Design the propeller that turns anticlockwise, seen from above, on a 10 g indoor quadcopter; it should lift about 4.4 g at 60,000 rpm for no more than 0.12 mN m. Taking the motor's front face as zero, its 0.7 mm shaft ends at 4 mm, and a fixed collar round the shaft, 3 mm in bore and 4 mm outside, reaches up to 2.1 mm. The neighbouring rotors, of equal diameter, turn on axes 24 mm away. Players push it on and pull it off by hand with about 15 N, it will hit walls and furniture, and 200,000 are needed a year.

With neighbours 24 mm away I make it 23 mm across, which leaves 1 mm between discs. It has two blades, up to 3.9 mm wide, with pitch falling from 36° at the root to 12° at the tip and 3% camber.

Moulded PA6 gives a tough, thin blade. Most of it is about 0.5 mm thick, and the trailing edge keeps a 0.21 mm land so that it fills. At 72 m/s tip speed an even blade would see 1130 x 72² / 2 = 2.9 MPa, so strength isn't the limit.

The hub's neck is 2.5 mm across and dips into the collar with 0.25 mm round it. The bore is 0.8 mm with three flats at 0.66 mm, which grip 1.8 mm of the shaft; flats give way more easily than a full round fit. The shaft bottoms in the bore, which sets the height and keeps the blade roots just under 0.4 mm above the collar.

The model, in FreeCAD:

```python
"""Propeller CCW. Its origin is on the axis, 3.4 mm above the motor's front face; MOTOR_Z and PROP_Z are the heights of that face and of the origin above the quadcopter's feet."""

import math
import FreeCAD as App
import Part
from FreeCAD import Vector

MOTOR_Z = 16.3
SHAFT_D, SHAFT_OUT = 0.7, 4
PROP_Z = 19.7
HUB_R, HUB_TOP, HUB_BAND, HUB_NECK_R, HUB_BOTTOM = 1.45, 2.6, 0.8, 1.25, -2.1
DIMPLE_R, DIMPLE_DEEP = 0.35, 0.1  # in the hub's tip, round the gate
PROP_BORE, PROP_RIB_BORE, PROP_GRIP = SHAFT_D + 0.1, SHAFT_D - 0.04, 1.8  # three flats from a ground core pin; on and off with about 15 N
CAMBER = 0.03
TRAIL_T = 0.21  # the trailing edge keeps a land that fills
BLADE_SECTION = (  # share of the width behind the leading edge, share of the thickness, share of the trailing edge's land
    (0.02, 0.45, 0), (0.08, 0.8, 0), (0.2, 0.98, 0), (0.35, 1, 0), (0.55, 1, 0), (0.78, 0.85, 0.05), (1, 0, 1))
BLADE = (
    (0.9, 1.8, 36, -0.2, 0.65), (2.2, 2.1, 28, -0.12, 0.6), (3.6, 2.9, 23, -0.06, 0.56), (5, 3.55, 20, -0.02, 0.54), (6.5, 3.9, 18, 0.02, 0.53),
    (8, 3.85, 16, 0.05, 0.52), (9.4, 3.45, 14, 0.08, 0.5), (10.5, 2.7, 13, 0.11, 0.38), (11.2, 1.7, 12, 0.13, 0.3), (11.5, 0.7, 12, 0.14, 0.26))


def mean_line(row, share, hand):
    """The point that share of the width behind the leading edge, which is the higher one."""
    r, width, pitch, rise, _ = row
    ahead = (0.5 - share) * width
    return Vector(r, hand * ahead, rise + ahead * math.tan(math.radians(pitch)) + 4 * CAMBER * width * share * (1 - share))


def blade_section(row, hand):
    """A cambered section with a round nose, which tapers to a thin trailing edge."""
    _, _, pitch, _, thick = row
    half = Vector(0, 0, 0.5 / math.cos(math.radians(pitch)))
    upper, lower = ([mean_line(row, share, hand) + half * side * (full * thick + land * TRAIL_T) for share, full, land in BLADE_SECTION] for side in (1, -1))
    steps = [math.sqrt(share) for share, _, _ in BLADE_SECTION]
    skin = Part.BSplineCurve()
    skin.interpolate(Points=[*upper[::-1], mean_line(row, 0, hand), *lower], Parameters=[*(1 - s for s in steps[::-1]), 1.0, *(1 + s for s in steps)])
    return Part.Wire([skin.toShape(), Part.makeLine(lower[-1], upper[-1])])


hand = 1
axis = Vector(0, 0, 1)

floor = MOTOR_Z + SHAFT_OUT - PROP_Z  # the shaft bottoms in the bore, which sets the height
outline = Part.makePolygon([Vector(0, r, z) for r, z in (
    (HUB_R, HUB_BAND), (HUB_R, -HUB_BAND), (HUB_NECK_R + 0.02, -HUB_BAND - 0.5), (HUB_NECK_R, HUB_BOTTOM), (0, HUB_BOTTOM),
    (0, HUB_TOP - DIMPLE_DEEP), (DIMPLE_R - 0.05, HUB_TOP - DIMPLE_DEEP), (DIMPLE_R, HUB_TOP), (0.5, HUB_TOP))])
nose = Part.BSplineCurve()
nose.interpolate(Points=[Vector(0, HUB_R, HUB_BAND), Vector(0, 1.2, 1.9), Vector(0, 0.5, HUB_TOP)],
                 InitialTangent=Vector(0, -0.02, 1), FinalTangent=Vector(0, -1, 0.4))
hub = Part.Face(Part.Wire([*outline.Edges, nose.toShape()])).revolve(Vector(0, 0, 0), axis, 360)

blade = Part.makeLoft([blade_section(row, hand) for row in BLADE], True, False, False, 8)
prop = hub.fuse([blade, blade.rotated(Vector(0, 0, 0), axis, 180)]).removeSplitter()

corner_r = PROP_RIB_BORE / 2 / math.cos(math.pi / 3)
corners = [Vector(corner_r * math.cos(math.radians(a)), corner_r * math.sin(math.radians(a)), HUB_BOTTOM) for a in (0, 120, 240)]
flats = Part.Face(Part.makePolygon([*corners, corners[0]])).extrude(Vector(0, 0, floor - HUB_BOTTOM))
bore = Part.makeCylinder(PROP_BORE / 2, floor - HUB_BOTTOM, Vector(0, 0, HUB_BOTTOM))
bore = bore.rotated(Vector(0, 0, 0), axis, 180).common(flats)  # turned so that a flat takes the seam away
prop = prop.cut(bore)

# the lead-in
lead_in = Part.makeCone(PROP_BORE / 2 + 0.15, PROP_RIB_BORE / 2 - 0.01, floor - PROP_GRIP - HUB_BOTTOM, Vector(0, 0, HUB_BOTTOM))
result = prop.cut(lead_in)
Part.show(result)
```
